A welding robot's turret turns ±170° on its base. Eight cables and a gas hose rise through the middle of the joint, and a fixed guard must keep them off the turning parts and out of the grease. Heights are from the underside of the base's deck.

- Deck: 20 mm thick, with a 55 mm bore. The guard is fixed here and goes in from below.
- Reducer: 58 mm bore from 20 to 117 mm; from 24 mm up it turns, at up to 812 rpm.
- Grease seal for a 55 mm shaft: in the turret, from 132 to 140 mm. It runs on the guard.
- Turret hole: 61 mm wide. A wall lies above it at 154 mm; leave 3 mm under it.
- Edge bushes: one pushed into each mouth. They fit a 48 mm bore, reach 10 mm in, and have a 54 mm flange 4 mm thick.
- 300 a year.

The bushes ask for a 48 mm bore and the seal for a 55 mm outside, so the guard is a tube with a wall of about 3.5 mm. I turn it from drawn C45 tube in one chucking; steel wears less under the seal's lip than aluminium would.

Only the lowest 20 mm is a press fit, at 55.08 mm in the 55 mm bore. Above that the tube is 54.9 mm, so it slides up through the deck freely until the last stretch, and still suits the seal. It clears the spinning reducer by 1.55 mm all round.

A 59 mm collar, 4 mm thick, stops against the deck's underside and sets the height. The tube ends 147 mm above that face: the bush's 4 mm flange then leaves the 3 mm asked for under the wall. The top 3 mm tapers to 53 mm, to lead the tube into the seal. That taper alone doesn't save the lip. The upper bush is 14 mm long and has only 7 mm above the tube, so it must go in before the turret comes down; a square 54 mm flange then stands 0.5 mm outside the tube's end all round, meets the lip first and can turn it. A 55 mm seal needs a lead-in from about 51 mm, so I ask the bushes' designer to have the upper one's flange turned to a cone, 53 mm at the tube and 51 mm at its top, with the top edge rounded. Until that is done, the lip can still turn. From the cone, the tube's taper takes the lip on to 54.9 mm.

The model, in CadQuery:

```python
"""Cable tube."""

import cadquery as cq

CAST_GAP = 3  # between a raw cast face, which strays by 1.5, and what moves past it
HARD_PRESS = 0.08
DECK_UNDER = 112
DECK_SEAT = 132
TUBE_D, TUBE_BORE, TUBE_COLLAR = 55, 48, 59
TUBE_BUSH_FLANGE = (54, 4)  # the upper bush's must still be turned to a cone, 53 to 51, to lead the seal's lip onto the tube's taper
TUBE_SEAT_DEPTH = DECK_SEAT - DECK_UNDER
GEARCASE_TOP = 266
TUBE_TOP = GEARCASE_TOP - CAST_GAP - TUBE_BUSH_FLANGE[1]  # the upper bush stays in the turret's hole, under the column's wall


def turned(profile):
    """Revolves a profile of (diameter, height) about Z."""
    return (
        cq.Workplane("XZ")
        .polyline([(d / 2, z) for d, z in profile])
        .close()
        .revolve(360, (0, 0), (0, 1))
    )


TUBE_LENGTH = TUBE_TOP - DECK_UNDER
TUBE_PROFILE = [
    (TUBE_COLLAR, -4),
    (TUBE_COLLAR, 0),
    (TUBE_D + HARD_PRESS, 0),
    (TUBE_D + HARD_PRESS, TUBE_SEAT_DEPTH),
    (TUBE_D - 0.1, TUBE_SEAT_DEPTH + 1),
    (TUBE_D - 0.1, TUBE_LENGTH - 3),
    (TUBE_D - 2, TUBE_LENGTH),
]


def hollow(profile, bore):
    """Closes an outer profile along a bore."""
    return [(bore, profile[0][1]), *profile, (bore, profile[-1][1])]


result = turned(hollow(TUBE_PROFILE, TUBE_BORE))
```
